Positions are (sideways from the oven's centre, height above the bench), in mm.
- Front of a microwave oven's body; the door shuts flat against it.
- Cavity behind: 418 × 228 inside, centred at −44, floor at 54; its 10 mm laps are welded on.
- Door's flat sealing land: 409.6 × 219.6 outside, centred at (−44, 164). A 380 tray passes through.
- Two latch hooks, 3.5 thick, at 185: heights 84.8 to 112 and 224.8 to 252 over their travel. An 8.6 finger must not follow them.
- Hinge brackets pass from −252 to −230, at heights 30 to 33 and 295 to 298.
- Control panel: 3.5 screws at (208, 291), (264, 291), (266, 82). Its 71 × 192 board, centred at (237, 188), has parts reaching back. Button and lever work between 203 and 264, heights 33 to 77.
- Cover hooks over edges at ±275.3 and height 301.8.
- Base below, at 25.4: 4.2 tapping screws at −195, 30 and 255, 8.5 behind the face.
- 200,000 a year.

The face has to be flat for the door's seal and open in many places, so it is one stamping of 0.8 mm DC01 from a progressive die, painted after it is welded to the cavity.

The mouth is cut 392 × 202, which leaves 8.8 mm of flat overlap under the door's land. Its straight edges are hemmed backward, so hands and trays meet a fold there and not a cut edge. The four corners are not hemmed: each keeps about 28 mm of cut edge, which, left sharp, can cut a hand that wipes the mouth. So the die coins these edges and the hems' ends to a 0.3 mm radius on both faces, ahead of the folding. The flat overlap in the corners is then 8.5 mm. The clear width is still 389 mm for the 380 tray.

The hook slots are 30 high for the lift and only 8 wide, which stops the 8.6 mm finger. The board's opening, 66 × 186, is smaller than the board and lets only its parts through.

Top and side flanges are 7.8 deep for the cover to hook on. The lower one is 14 deep, because its screws sit 8.5 behind the face. Drawn collars give those screws 1.95 mm of thread instead of 0.8. The left corners are notched for the hinge brackets.

CAD program (FreeCAD, mm):

```python
"""Front frame."""

import math

import FreeCAD as App
import Part
from FreeCAD import Vector

WIDTH = 555
BOTTOM = 24
TOP = 304
REAR = 454
MID = (BOTTOM + TOP) / 2
THIN = 0.6
SHEET = 0.8
HEM_R, HEM, LIP = 0.5, 7, 14
INSET = 2 * (THIN + HEM_R)  # the frame's flanges enter the second fold of the cover's hems
CHASSIS_X, CHASSIS_TOP, CHASSIS_LOW = WIDTH / 2 - INSET, TOP - INSET, BOTTOM + THIN + SHEET
PILOT = 3.2
COLLAR = 1.15
BASE_SCREWS = [(x, y) for x in (-195, 30, 255) for y in (8.5, REAR - 8)]
CAV_X = -44
MOUTH, MOUTH_R = (392, 202), 15  # its corners are concentric with the choke's
COIN = 0.3  # radius on both faces of the mouth's cut edges, which hands can reach
HINGE_Z = 131
FRAME_COLLARS = [(x, -y) for x, y in BASE_SCREWS[::2]]
CHOKE = (208, 113)
CHOKE_R = 27
BEND_X, BEND_Y = CHOKE[0] - CHOKE_R, CHOKE[1] - CHOKE_R
KEY_X = 185
HOOK_SLOT, HOOK_SLOT_Z = 30, 9  # height, and its middle above a hook
HOOK_SLOT_W = 8  # in the frame: it stops the child's finger of IEC 61032, probe 18
HOOKS = (90, 230)
BUTTON_X = 235.5
BUTTON_W = 58
ROCKER_X = (203.2, 254.7)
PANEL_SCREWS = [(208, 291), (264, 291), (266, 82)]
CONTROL = (71, 192)
CONTROL_AT = (237, 188)
X, Y, Z = Vector(1, 0, 0), Vector(0, 1, 0), Vector(0, 0, 1)


def coin(shape):
    """The shape with its circular edges, and those tangent to them, rounded."""
    return shape.makeFillet(COIN, [e for e in shape.Edges if isinstance(e.Curve, Part.Circle)])


def flange(at, out, fold, span, height, t, hem=False):
    """A flange or hem on the sheet's edge whose middle, on the face that it folds toward, is at."""
    r = HEM_R if hem else t
    outer = r + t
    along = out.cross(fold)
    start = at - along * (span / 2)

    def point(u, v):
        return start + out * u + fold * v

    if hem:
        bend = Part.Arc(point(0, -t), point(outer, r), point(0, r + outer))
        leaf = [(0, r + outer), (-height, r + outer), (-height, 2 * r), (0, 2 * r)]
        inside = Part.Arc(point(0, 2 * r), point(r, r), point(0, 0))
    else:
        s = math.sqrt(0.5)
        bend = Part.Arc(point(0, -t), point(outer * s, r - outer * s), point(outer, r))
        leaf = [(outer, r), (outer, height - t), (r, height - t), (r, r)]
        inside = Part.Arc(point(r, r), point(r * s, r - r * s), point(0, 0))
    edges = [bend.toShape()]
    edges += Part.makePolygon([point(u, v) for u, v in leaf]).Edges
    edges += [inside.toShape(), Part.makeLine(point(0, 0), point(0, -t))]
    lip = Part.Face(Part.Wire(edges)).extrude(along * span)
    return coin(lip) if hem else lip  # a hem's ends are coined


def plate(width, height, x, y):
    """A rectangle as thick as the sheet, centred on x, y."""
    return Part.makeBox(width, height, SHEET, Vector(x - width / 2, y - height / 2, -SHEET))


def rounded(width, height, radius, x, y):
    """A rectangle with rounded corners, as thick as the sheet, centred on x, y."""
    box = plate(width, height, x, y)
    upright = [e for e in box.Edges if abs(e.Vertexes[0].Z - e.Vertexes[1].Z) > SHEET / 2]
    return box.makeFillet(radius, upright)


k = 2 * SHEET
x, low, high = CHASSIS_X - k, CHASSIS_LOW + k, CHASSIS_TOP - k
hinges = [plate(110, 20, -x, MID + i * (HINGE_Z + 9)) for i in (1, -1)]
screws = [Part.makeCylinder(2, SHEET, Vector(u, v, -SHEET)) for u, v in PANEL_SCREWS]
mouth = rounded(*MOUTH, MOUTH_R, CAV_X, MID)

openings = hinges + screws + [mouth]  # the hinge brackets pass here
openings += [rounded(HOOK_SLOT_W, HOOK_SLOT, 2, KEY_X + 1, z + HOOK_SLOT_Z) for z in HOOKS]
openings += [
    rounded(CONTROL[0] - 5, CONTROL[1] - 6, 4, CONTROL_AT[0] - 1, CONTROL_AT[1]),
    rounded(ROCKER_X[1] - ROCKER_X[0] + 1, 44, 1, sum(ROCKER_X) / 2, 55),
    rounded(BUTTON_W, 23, 1, BUTTON_X, 44.5),
]
frame = rounded(2 * x, high - low, 4, 0, (low + high) / 2)
for opening in openings:
    frame = frame.cut(opening)

# the mouth's corners, from hem to hem, have coined edges
corners = [
    plate(20, 20, CAV_X + i * (BEND_X + 8), MID + j * (BEND_Y + 8)) for i in (1, -1) for j in (1, -1)
]
for corner in corners:
    frame = frame.cut(corner).fuse(coin(corner.cut(mouth)))

for way, edge, lip in ((1, high, HEM + 0.8), (-1, low, LIP)):
    for fold in (
        flange(Vector(26, edge, -SHEET), Y * way, -Z, 480, lip, SHEET),
        flange(Vector(way * x, MID, -SHEET), X * way, -Z, 232, HEM + 0.8, SHEET),
        # the mouth is hemmed
        flange(Vector(CAV_X, MID + way * MOUTH[1] / 2, -SHEET), Y * -way, -Z, 2 * BEND_X - 4, 5, SHEET, hem=True),
        flange(Vector(CAV_X + way * MOUTH[0] / 2, MID, -SHEET), X * -way, -Z, 2 * BEND_Y - 4, 5, SHEET, hem=True),
    ):
        frame = frame.fuse(fold)

inner = CHASSIS_LOW + SHEET
for u, v in FRAME_COLLARS:
    collar = Part.makeCylinder((PILOT + SHEET) / 2, COLLAR, Vector(u, inner, v), Y)
    pilot = Part.makeCylinder(PILOT / 2, 3, Vector(u, inner - 1.5, v), Y)
    frame = frame.fuse(collar).cut(pilot)

result = frame.removeSplitter()
Part.show(result)
```
